This socket holds a drone's removable arm. It is bolted to a bracket inside the body and comes out through a plastic stub. Zero is the bracket's face; distances run outward.

- Bracket: holes for two M4 screws 7 mm above and below the axis, two 2.5 mm dowels 5.5 mm to each side and 6 mm up, and a 14 × 7 mm window for leads.
- Stub: bore 22 mm, from 18 to 80 mm. It swells, so it must slide, and rain must stay out.
- Connector: 16.9 mm across, from 63 to 70 mm, keyed by a 2 mm pin from above at 66.5 mm.
- Arm's spigot: nose 16.94 mm across, from 71 to 89 mm, with an O-ring at 85 mm that seals in the socket's bore. Then comes a tongue with flats 8.97 mm to the right and 10.17 mm to the left, looking outward. Arms whose rotors turn clockwise have these flats at 9.77 and 9.37 mm, and must not go in.
- A nut, M24 × 1, works between 82.5 and 95 mm.

In a landing the arm's foot, 205 mm out and 230 mm down, takes 66 N upward and 40 N in any level direction. 200 a year.

Nearly every surface is round about one axis, so the socket is turned from 6061 bar, then slotted, drilled and anodised. It is 95 mm long.

The inner end is a 10 mm floor with the leads' window, M4 threads and dowel holes. Beyond it a 16 mm bore carries the leads, and a step to 17 mm at 63 mm seats the connector. The same 17 mm bore guides the spigot's nose with 0.06 mm of play, and its O-ring seals there.

Outside, the body is 21 mm across. Only a land of 21.7 mm guides the stub, so the plastic can slide. A groove 19 mm across takes an O-ring of 2 mm cord, squeezed by a quarter in the 22 mm bore. The wall there is only 1 mm, and the bending stress is at most (66 × 131 + 40 × 230) / 242 mm³ = 74 MPa, which 6061 carries easily.

The mouth has the M24 × 1 thread and a slot 6 mm deep, with faces at 9 and 10.2 mm. The faces stop the twist, and their offset refuses an arm that is upside down or has a clockwise rotor.

The part in CadQuery (millimetres):

```python
"""Arm socket CCW, for an arm whose rotor turns anticlockwise.

z runs outward from the drone's centre, with the bracket's face at z = 97; y points up, and x to the left, looking outward.
"""

import cadquery as cq

LEAD_IN = 0.4
PIN_D = 2
STUB_BORE = 22
BRACKET_FACE = 97
ROOT_SCREW_Y = 7
ROOT_DOWEL_AT = (5.5, 6)
ROOT_DOWEL = (2.5, 8)
ROOT_WAY, ROOT_WAY_CORNER = (14, 7), 1.6  # the signal plug goes through first; the XT30 plug, 10.2 x 5.2, then passes beside its lead
ROOT_TAP_DEPTH = 11.5
ROOT_DRILL = (3.3, 13.5)
ROOT_DOWEL_DEPTH = 5
TUBE_D = 18
SOCKET_FROM, SOCKET_FLOOR, SOCKET_STEP, SOCKET_MOUTH, SOCKET_BORE, SOCKET_WAY = BRACKET_FACE, 107, 160, 192, 17, 16
SOCKET_D, SOCKET_LAND_D, SOCKET_LAND, SOCKET_SHOULDER = 21, 21.7, 158, 179.5  # the stub is guided on the land, and slides on it as the polyamide swells
STUB_SEAL_X = 171
STUB_GROOVE = (19, 2.65)
COUPLER_THREAD = 24
TONGUE_FROM = 186
TONGUE_FLATS = {1: (-9, 10.2), -1: (-9.8, 9.4)}  # by the rotor's hand: no arm enters a socket of the other hand, or upside down
RECEPTACLE_PIN_X = 163.5
SIDES = (-1, 1)


def level(z):
    return cq.Workplane("XY", origin=(0, 0, z))


def ring(outer, inner, height, z=0):
    return level(z).circle(outer / 2).circle(inner / 2).extrude(height)


def pin_hole(z):
    """A spring pin's hole along y, through the upper wall of a round piece."""
    return cq.Workplane("XZ").center(0, z).circle(PIN_D / 2).extrude(-TUBE_D)


ROOT_SCREWS = [(0, s * ROOT_SCREW_Y) for s in SIDES]
ROOT_DOWELS = [(s * ROOT_DOWEL_AT[0], ROOT_DOWEL_AT[1]) for s in SIDES]


def root_way():
    return (
        level(SOCKET_FROM)
        .rect(*ROOT_WAY)
        .extrude(SOCKET_FLOOR - SOCKET_FROM)
        .edges("|Z")
        .fillet(ROOT_WAY_CORNER)
    )


def socket_profile():
    """The section of the socket about z, from (radius, z)."""
    c, body, land, thread = LEAD_IN, SOCKET_D / 2, SOCKET_LAND_D / 2, COUPLER_THREAD / 2
    outside = [(body - c, SOCKET_FROM), (body, SOCKET_FROM + c), (body, SOCKET_LAND - 2), (land, SOCKET_LAND), (land, SOCKET_SHOULDER),
               (thread - 0.7, SOCKET_SHOULDER), (thread, SOCKET_SHOULDER + 0.7), (thread, SOCKET_MOUTH - 0.7), (thread - 0.7, SOCKET_MOUTH)]
    inside = [(SOCKET_BORE / 2 + 3 * c, SOCKET_MOUTH), (SOCKET_BORE / 2 + c, SOCKET_MOUTH - 2 * c), (SOCKET_BORE / 2 + c, TONGUE_FROM), (SOCKET_BORE / 2, TONGUE_FROM - 2 * c),
              (SOCKET_BORE / 2, SOCKET_STEP), (SOCKET_WAY / 2, SOCKET_STEP), (SOCKET_WAY / 2, SOCKET_FLOOR), (0, SOCKET_FLOOR), (0, SOCKET_FROM)]
    return outside + inside


def between_flats(hand):
    left, right = TONGUE_FLATS[hand]
    return (
        level(TONGUE_FROM)
        .center((left + right) / 2, 0)
        .rect(right - left, 2 * COUPLER_THREAD)
        .extrude(SOCKET_MOUTH - TONGUE_FROM)
    )


hand = 1

groove_d, groove_w = STUB_GROOVE
root = level(SOCKET_FROM)
socket = (
    cq.Workplane("XZ")
    .polyline(socket_profile())
    .close()
    .revolve(360, (0, 0), (0, 1))
    .cut(ring(STUB_BORE, groove_d, groove_w, STUB_SEAL_X - groove_w / 2))
    .cut(between_flats(hand))  # slot for the spigot's tongue
    .cut(root_way())
    .cut(root.pushPoints(ROOT_SCREWS).circle(2).extrude(ROOT_TAP_DEPTH, combine=False))
    .cut(root.pushPoints(ROOT_SCREWS).circle(ROOT_DRILL[0] / 2).extrude(ROOT_DRILL[1], combine=False))
    .cut(root.pushPoints(ROOT_DOWELS).circle(ROOT_DOWEL[0] / 2).extrude(ROOT_DOWEL_DEPTH, combine=False))
    .cut(pin_hole(RECEPTACLE_PIN_X))
)

result = socket
```
